This is the upper shell of a drone's slide-in battery. It must not feed a flame. Axes: x left, y aft, z up.

- Cells: 30 × 60 × 18, centred at y 18.5, from z 24; they swell by a tenth in height. Padding and a tab board extend the stack to y −12.5 and 50.3.
- Circuit board: 28 × 75, top at z 24.
- Lid: meets the shell at z 21.6.
- Nose, y −19: connector, 14 wide, 4.6 high, on the board.
- Tail, y 58.7: USB-C opening 9.2 × 3.4 on the board; 3.2 mm button at (−9.5, z 25.9); four lamps at x 7.3 to 12.7, z 24.9.
- Aircraft: mouth 34 wide, 41 below z 29.8; roof at z 45.1, falling to 44.4 at the nose; catches at x ±20.5, y 47.5. Fingers reach the sides behind y 50.6.

One hand inserts and releases it. 50,000 a year.

Flame-retardant PC-ABS answers the fire rule and is springy enough for moulded latches. The shell is open below, so a plain core forms it; one slide makes the holes in the tail.

Walls are 1 mm and the outside is 33.2 mm wide. The roof's outer face is at z 44.8, which leaves 1.8 mm over the cells, their tenth of swelling. It falls at the nose with the aircraft's roof.

Inside, a bulkhead backs the front pad and holds the board down, and ribs behind the tab board stop the cells from sliding aft. Both ends are notched for the sockets.

The latches are arms along the sides, 1.9 mm thick and about 23 mm long, rooted forward. Their barbs catch by about 0.8 mm behind a sloped lead-in, so they click home by themselves. As a simple beam each gives way at about 4 N, easy for finger and thumb. Ribbed pads at the tail's corners give grip for the pull.

The model, in build123d:

```python
"""Battery case."""

import math
from build123d import *

SIDES = (1, -1)
THIN = 1.0
DRAFT = 1.0
FAR = 200  # reach of cutting blocks
FRONT_JAW_Z = 33.5
KNUCKLE_H = 10
FORK_PLAY = 0.2
FORK_H = KNUCKLE_H + FORK_PLAY
NOSE_SEAM_Z = 44.8
TAIL_SEAM_Z = 46.5
TAIL_Y = 58.7
RAMP_Y = (-22, -15)
SHOULDER_DECK_Z = FRONT_JAW_Z + FORK_H
UPPER_SEAM = [(-FAR, NOSE_SEAM_Z), (RAMP_Y[0], NOSE_SEAM_Z), (RAMP_Y[1], TAIL_SEAM_Z), (FAR, TAIL_SEAM_Z)]
DECK_T = NOSE_SEAM_Z - SHOULDER_DECK_Z
CELL, CELL_Y, CELL_PAD = (30, 60, 9), 18.5, (29, 18, 1)  # size 903060
TAB_BOARD = (28, 17.8, 0.8)
TAB_BOARD_Y = CELL_Y + CELL[1] / 2 + CELL_PAD[2] + TAB_BOARD[2]  # its rear face
PACK_X = 16.6
PACK_Y = -19
PACK_RIM_Z = 21.6
PACK_TOP = 44.8
PACK_BOARD = (28, 75, 0.8)
PACK_BOARD_Z = 23.2
PACK_SOCKET = (14, 6.4, 4.6)
USB, USB_OPENING = (8.94, 7.3, 3.26), (9.2, 3.4)  # USB-C receptacle
BUTTON_D = 3.2
BUTTON_X = -9.5
LEVEL_XS = (7.3, 9.1, 10.9, 12.7)
LEVEL_D = 1
LATCH_X = 18.5
LATCH_T = 1.9
LATCH_Y = (29, 55)
LATCH_TOP = 29.4
BARB = 0.85
CATCH_Y = 47.6
GRIP_RIBS, GRIP_PITCH, GRIP_RIB = 3, 1.65, (0.9, 0.9)
PACK_FLOOR_Z = PACK_BOARD_Z + PACK_BOARD[2]
TAIL_FACE = Plane((0, TAIL_Y, 0), x_dir=(-1, 0, 0), z_dir=(0, 1, 0))  # seen from behind
BUTTON_Z, LEVEL_Z = PACK_FLOOR_Z + 1.9, PACK_FLOOR_Z + 0.9
CUT = Mode.SUBTRACT
ASIDE = Mode.PRIVATE


def both(*points):
    """Points on the left side, with their twins on the right."""
    return [(side * p[0], *p[1:]) for p in points for side in SIDES]


def upright(face):
    return face if face.normal_at().Z > 0 else -face


def outline(points, radius=0):
    face = upright(Face(Wire.make_polygon(points)))
    return face.fillet_2d(radius, face.vertices()) if radius else face


def box_outline(w, h, at=(0, 0), radius=0):
    return outline([(at[0] + i * w / 2, at[1] + j * h / 2) for i, j in ((-1, -1), (1, -1), (1, 1), (-1, 1))], radius)


def inset(face, by):
    return Face(face.outer_wire().offset_2d(-by, Kind.INTERSECTION))


def raised(sketch, z0, z1, draft=0, mode=Mode.ADD, on=Plane.XY):
    """Extrudes a sketch on a plane from level z0 to z1; draft narrows it on the way, or widens it if negative."""
    faces, height = sketch if isinstance(sketch, list) else sketch.faces(), abs(z1 - z0)
    if draft < 0:
        return raised([inset(f, height * math.tan(math.radians(draft))) for f in faces], z1, z0, -draft, mode, on)
    solids = [Solid.extrude_taper(upright(f), (0, 0, height), draft) if draft else Solid.extrude(f, (0, 0, height)) for f in faces]
    solids = [(s if s.center().Z * (z1 - z0) > 0 else s.mirror(Plane.XY)).moved(on.offset(z0).location) for s in solids]
    if mode != ASIDE:
        return add(solids, mode=mode)
    return solids[0] if len(solids) == 1 else Compound(solids)


def pegs(places, d, z0, z1, draft=0, mode=Mode.ADD, on=Plane.XY):
    """Round bosses or holes of diameter d at level z0, which draft narrows toward z1."""
    tip, way = d / 2 - abs(z1 - z0) * math.tan(math.radians(draft)), on.z_dir * math.copysign(1, z1 - z0)
    seats = [Plane(on.from_local_coords((*p, z0)), z_dir=way) for p in places]
    solids = [Solid.make_cone(d / 2, tip, abs(z1 - z0), s) if draft else Solid.make_cylinder(d / 2, abs(z1 - z0), s) for s in seats]
    return solids if mode == ASIDE else add(solids, mode=mode)


def below(seam, drop=0):
    """All that lies under a seam line (y, z), right across the body."""
    section = Face(Wire.make_polygon([(-FAR, y, z - drop) for y, z in [*seam, (seam[-1][0], -FAR), (seam[0][0], -FAR)]]))
    return Solid.extrude(section, (2 * FAR, 0, 0))


def pack_outline():
    edge = [(PACK_X, PACK_Y), (PACK_X, TAIL_Y - 2.6), (PACK_X - 1.6, TAIL_Y)]
    return outline(edge + [(-x, y) for x, y in edge[::-1]], 1.3)


def latch_outline():
    """Root, spring arm, barb with its lead-in, and the ribbed pad at the corner of the tail, which lies along the pull."""
    out, (root, end) = LATCH_X + LATCH_T, LATCH_Y
    ribs = [end - GRIP_PITCH * k for k in range(GRIP_RIBS)][::-1]
    grip = [corner for y in ribs for corner in ((out, y - GRIP_RIB[0]), (out + GRIP_RIB[1], y - GRIP_RIB[0]), (out + GRIP_RIB[1], y - 0.2), (out, y))]
    return [(PACK_X - 0.5, root - 1.5), (out, root + 1.5), (out, CATCH_Y - 3.4), (out + BARB, CATCH_Y - 0.7), (out + BARB, CATCH_Y - 0.15), (out, CATCH_Y - 0.15),
            *grip, (LATCH_X, end), (LATCH_X, root + 3), (PACK_X - 0.5, root + 2.5)]


def pack_room(wall=THIN):
    """The roof falls at the nose, under the ramp of the deck."""
    return raised(inset(pack_outline(), wall) if wall else pack_outline(), PACK_RIM_Z, PACK_TOP - wall, 0.6, ASIDE) & below(UPPER_SEAM, DECK_T + 0.3 + wall)


def pack_notches():
    """For the blade socket and the USB-C socket."""
    return Compound([raised(box_outline(PACK_SOCKET[0] + 0.6, 2.4, (0, PACK_Y + 1.1)), PACK_RIM_Z, PACK_FLOOR_Z + PACK_SOCKET[2] + 0.1, DRAFT, ASIDE),
                     raised(box_outline(USB_OPENING[0] + 0.2, 2.4, (0, TAIL_Y - 1.1)), PACK_RIM_Z, PACK_FLOOR_Z + USB_OPENING[1], DRAFT, ASIDE)])


def tail_holes(reach=0):
    """For the button and the four level lamps."""
    return pegs([(-BUTTON_X, BUTTON_Z)], BUTTON_D + 0.3, reach, -1.2, 0, ASIDE, TAIL_FACE) + pegs([(-x, LEVEL_Z) for x in LEVEL_XS], LEVEL_D, reach, -1.2, 0, ASIDE, TAIL_FACE)


with BuildPart() as p:
    add(pack_room(0))
    raised([outline([(side * x, y) for x, y in latch_outline()]) for side in SIDES], PACK_RIM_Z, LATCH_TOP, 0.6)
    add(pack_room(), mode=CUT)
    # A bulkhead backs the front pad and holds the board down; ribs back the tab board
    roof, bulkhead_y = PACK_TOP - THIN, CELL_Y - CELL[1] / 2 - CELL_PAD[2] - THIN / 2
    raised(box_outline(2 * PACK_X - THIN - 0.2, THIN + 0.1, (0, bulkhead_y)), roof, PACK_FLOOR_Z, 0.5)
    raised(box_outline(PACK_SOCKET[0] + 0.4, 3, (0, bulkhead_y)), PACK_RIM_Z, PACK_FLOOR_Z + PACK_SOCKET[2] + 0.1, DRAFT, CUT)
    raised(box_outline(1.2, TAIL_Y - TAB_BOARD_Y - 0.6, (0, (TAIL_Y + TAB_BOARD_Y - 0.6) / 2)), roof, PACK_FLOOR_Z + USB[2] + 0.05, 0.5)
    raised([box_outline(3, 1.2, at) for at in both((PACK_X - 2.1, TAB_BOARD_Y + 0.6))], roof, PACK_FLOOR_Z + 0.1, 0.5)
    add([pack_notches(), *tail_holes()], mode=CUT)

result = p.part
```
